Please lay out the shelf that carries a delivery robot's electronics, 300 a year. Datum: floor below mid-axle; x rearward, y right, mm.

It drops in from above, between walls at x −98 and 255 and rails at y ±160, onto four supports: tops z 260, M4 threads at x −83 and 240, y ±141. A battery strap below ends at z 239.

Fixings:
- Motor driver, M4: x 13, 83; y −142.5, −1.5.
- Computer, M4: x 25, 95; y 31.5, 146.5.
- Power board, M3, underside at z 268: x 152, 238; y −125, −50, 25.
- Control board, likewise: x 152, 238; y 45, 125.

The battery's lead rises at x 127, y −62 through a Ø30 grommet. Cable bundles rise along the front wall within y ±120; others cross the shelf near y 13. Total 2 kg, 5 g shocks. The computer gives off 18 W; there is no fan.

Without a fan, the shelf has to help the computer and driver shed heat. I choose 2 mm 5052 aluminium, which spreads it well and is light to lift in and out.

The sheet is 345 × 314 mm, leaving 4 mm at each end and 3 mm at each side for lowering it between walls and rails. Both long edges are bent down to a depth of 16 mm. At 5 g the load is 100 N over 323 mm, or 4 N m. The two edges alone take that at 24 MPa, and their lower rims stay 7 mm above the battery strap.

A notch 248 mm wide and 69 mm deep at the front lets the cable bundles rise. The arms left beside it are 33 mm wide and carry the front screws, stiffened by the bent edges.

Units and boards screw into self-clinching nuts and standoffs, so a fitter changes them from above without holding anything below. Pairs of slots leave bars for cable ties. Two of the pairs stand at x 22 and 72, between the driver's inner nuts. An M4 clinch nut needs about 7 mm of sheet from its centre to grip, and these slots leave at least 7.8 mm. At x 12 and 82, beside the nuts, they would leave only 5.5 mm.

CAD program (build123d, mm):

```python
"""Electronics tray. x and y are the brief's; z = 0 is the sheet's underside, 260 above the floor."""

from build123d import *

SIDES = (-1, 1)  # left, right
SLOT_X = -100
SHEET_T = 2
BULKHEAD_X = 255
CLINCH = {3: (4.2, 6.3, 1.5), 4: (5.4, 7.9, 2), 5: (6.4, 8.7, 2)}  # hole, body, height
GROMMET_HOLE = 30
FEED_WAY = (15, 295)
TRAY_TIE_XS = (-10, 105)
LIDAR_TIES = [(x, 11) for x in (22, 72)]  # the driver's clinch nuts need 7 mm of sheet round their centres
BATTERY_LEAD = (127, -62)
TRAY_Z, TRAY_XS, TRAY_Y, LUG_Y, LUG_REACH = 260, (-94, 251), 157, 141, 15
DRIVER_AT = (48, -72)
DRIVER_HOLES = (70, 141)
COMPUTER_AT = (60, 89)
COMPUTER_HOLES = (70, 115)
POWER_BOARD_AT = (195, -50)
POWER_BOARD_HOLES = [(x, y) for x in (-43, 43) for y in (-75, 0, 75)]
CONTROL_BOARD_AT = (195, 85)
CONTROL_BOARD_HOLES = [(x, y) for x in (-43, 43) for y in (-40, 40)]
LUGS = [Pos(x, s * LUG_Y, TRAY_Z) * Rot(0, 0, turn) for x, turn in ((SLOT_X + SHEET_T, 0), (BULKHEAD_X, 180)) for s in SIDES]
TRAY_SCREWS = [tuple((lug * Pos(LUG_REACH, 0)).position)[:2] for lug in LUGS]


def corners(centre, size):
    return [(centre[0] + i * size[0] / 2, centre[1] + j * size[1] / 2) for i in SIDES for j in SIDES]


UNIT_SCREWS = corners(DRIVER_AT, DRIVER_HOLES) + corners(COMPUTER_AT, COMPUTER_HOLES)
BOARD_SCREWS = [(at[0] + x, at[1] + y) for at, screws in ((POWER_BOARD_AT, POWER_BOARD_HOLES), (CONTROL_BOARD_AT, CONTROL_BOARD_HOLES)) for x, y in screws]


def holes(points, d):
    with Locations(*points):
        Circle(d / 2)


def panel(x0, x1, y0, y1, r=0, mode=Mode.ADD):
    with Locations(((x0 + x1) / 2, (y0 + y1) / 2)):
        if r:
            RectangleRounded(abs(x1 - x0), abs(y1 - y0), r, mode=mode)
        else:
            Rectangle(abs(x1 - x0), abs(y1 - y0), mode=mode)


def tie_bars(points, angle=0, slot=5):
    """Two slots leave a bar for a cable tie; the cable runs at that angle."""
    with Locations(*[Pos(p) * Rot(0, 0, angle) * Pos(0, s * (slot / 2 + 2)) for p in points for s in SIDES]):
        SlotOverall(2 * slot, slot)


def folded(plane, points, t, r=None):
    """The section of a bent sheet about its middle line; the inside radius is one thickness unless given."""
    with BuildSketch(plane) as section:
        with BuildLine():
            FilletPolyline(*points, radius=(r or t) + t / 2)
        trace(line_width=t)
    return section.sketch


y, z = TRAY_Y - SHEET_T / 2, SHEET_T / 2
section = folded(Plane.YZ.offset(sum(TRAY_XS) / 2), [(-y, -14), (-y, z), (y, z), (y, -14)], SHEET_T)
with BuildPart() as tray:
    extrude(section, amount=(TRAY_XS[1] - TRAY_XS[0]) / 2, both=True)
    with BuildSketch():
        panel(SLOT_X - 20, -25, -124, 124, 10)  # cables rise here
        holes(TRAY_SCREWS, 5)
        holes([BATTERY_LEAD], GROMMET_HOLE)
        holes(UNIT_SCREWS, CLINCH[4][0])
        holes(BOARD_SCREWS, CLINCH[3][0])
        tie_bars([(x, FEED_WAY[0]) for x in TRAY_TIE_XS] + LIDAR_TIES)
    extrude(amount=SHEET_T, mode=Mode.SUBTRACT)

result = tray.part
```
